A quarter turn of this knob locks or frees the hinged shoe of a small tube pump. It turns in an 8.0 mm bush that runs from 5 mm behind the pump plate's front to 15.9 mm before it, and must be held there from behind. Its axis is the datum: 25 mm before the plate, the closed shoe's seat lies 18.2 mm above the axis, and when freed the shoe's lower edge must come down to 7.5 mm above the axis and rest on the knob. The knob houses a plunger (4.9 mm stem, 6.7 mm collar 2 mm thick, 11.5 mm long), the spring behind it (6.5 mm outside, 7.7 mm long when fitted) and an M8 set screw, 6 mm long, that adjusts it to 33 N. Two gloved fingers turn it against 280 N mm, twice that if the grease is gone. The yearly need is 100.

The shoe's lower edge has to come down to 7.5 mm above the axis on a quarter turn, so the knob is long one way and narrow the other. Upright, its body reaches 15 mm above the axis and the plunger 3.2 mm further. Turned, its narrow flank faces the shoe, which rests on it 7.5 mm from the axis.

The same shape is the grip: 24 mm long and about 19 mm at its widest, so 280 N mm takes some 15 N at each finger. The corners at the top have a radius of 4 mm.

A stepped bore runs right through, 9 mm from the knob's foot. From below it is 8 mm for the M8 screw, then 6.8 mm for spring and collar, then 5.0 mm to guide the stem. The step between the last two keeps the plunger captive. At 33 N the set screw ends 7.0 mm below the axis. The knob's lower face lies 7.5 mm below the axis, so the screw is sunk by 0.5 mm; with the face at 6.5 mm it would stand 0.5 mm proud, where a glove can catch.

The spigot is 7.95 mm in diameter and 21.1 mm long, 0.2 mm more than the bush, so a screw and washer at its end hold the knob without binding it. 6061-T6 is milled and anodised.

The part in OpenSCAD (millimetres):

```openscad
// Clamp knob. The origin lies on its axis at the knob's foot, 16 mm before
// the pump plate's front; z points forward, away from the plate, and y up.

$fn = 96;

eps = 0.01;
PLAY = 0.1;
TAPPED = 9;

PLATE_T = 5;
SHOE_FOOT = 19;
SHOE_T = 12;
KNOB_FOOT = 16;
KNOB_L = 24;
KNOB_EDGE = 1.2;
SPIGOT_D = 8;
SPIGOT_L = KNOB_FOOT + PLATE_T + PLAY;
KNOB_SIDE = [[7.5, -7.5], [7.5, 1], [10, 11], [6, 15]];  // the set screw ends at y = -7, inside the lower face
KNOB_SHOULDER = 4;
PLUNGER_AT = SHOE_FOOT + SHOE_T / 2 - KNOB_FOOT;
PLUNGER_D = 4.9;
PLUNGER_SEAT = 9;
PLUNGER_BORES = [[8, 8.5], [6.8, PLUNGER_SEAT - KNOB_SIDE[0][1]], [PLUNGER_D + PLAY, 30]];

// the straight lower part of the side, run up into the head
module neck() {
    w = KNOB_SIDE[0][0];
    y = KNOB_SIDE[0][1];
    translate([-w, y])
        square([2 * w, KNOB_SIDE[1][1] + KNOB_SHOULDER - y]);
}

// the flared upper part, its flanks run down into the neck
module head() {
    root = KNOB_SIDE[1] - 0.6 * (KNOB_SIDE[2] - KNOB_SIDE[1]);
    half = [root, KNOB_SIDE[2], KNOB_SIDE[3]];
    offset(r = KNOB_SHOULDER)
        offset(delta = -KNOB_SHOULDER)
            polygon(concat(half, [for (i = [2:-1:0]) [-half[i][0], half[i][1]]]));
}

// extrudes a convex outline, with a chamfer around its top
module chamfered() {
    hull() {
        linear_extrude(KNOB_L - KNOB_EDGE)
            children();
        linear_extrude(KNOB_L)
            offset(delta = -KNOB_EDGE)
                children();
    }
}

module knob() {
    difference() {
        union() {
            chamfered() neck();
            chamfered() head();
            translate([0, 0, -SPIGOT_L])
                cylinder(r = SPIGOT_D / 2 - 0.025, h = SPIGOT_L + eps);
        }
        translate([0, 0, -SPIGOT_L - eps])
            cylinder(r = 2, h = TAPPED + eps);
        // the plunger's bore, M8 at its lower end
        translate([0, KNOB_SIDE[0][1], PLUNGER_AT])
            rotate([-90, 0, 0])
                for (bore = PLUNGER_BORES)
                    translate([0, 0, -eps])
                        cylinder(d = bore[0], h = bore[1] + eps);
    }
}

knob();
```
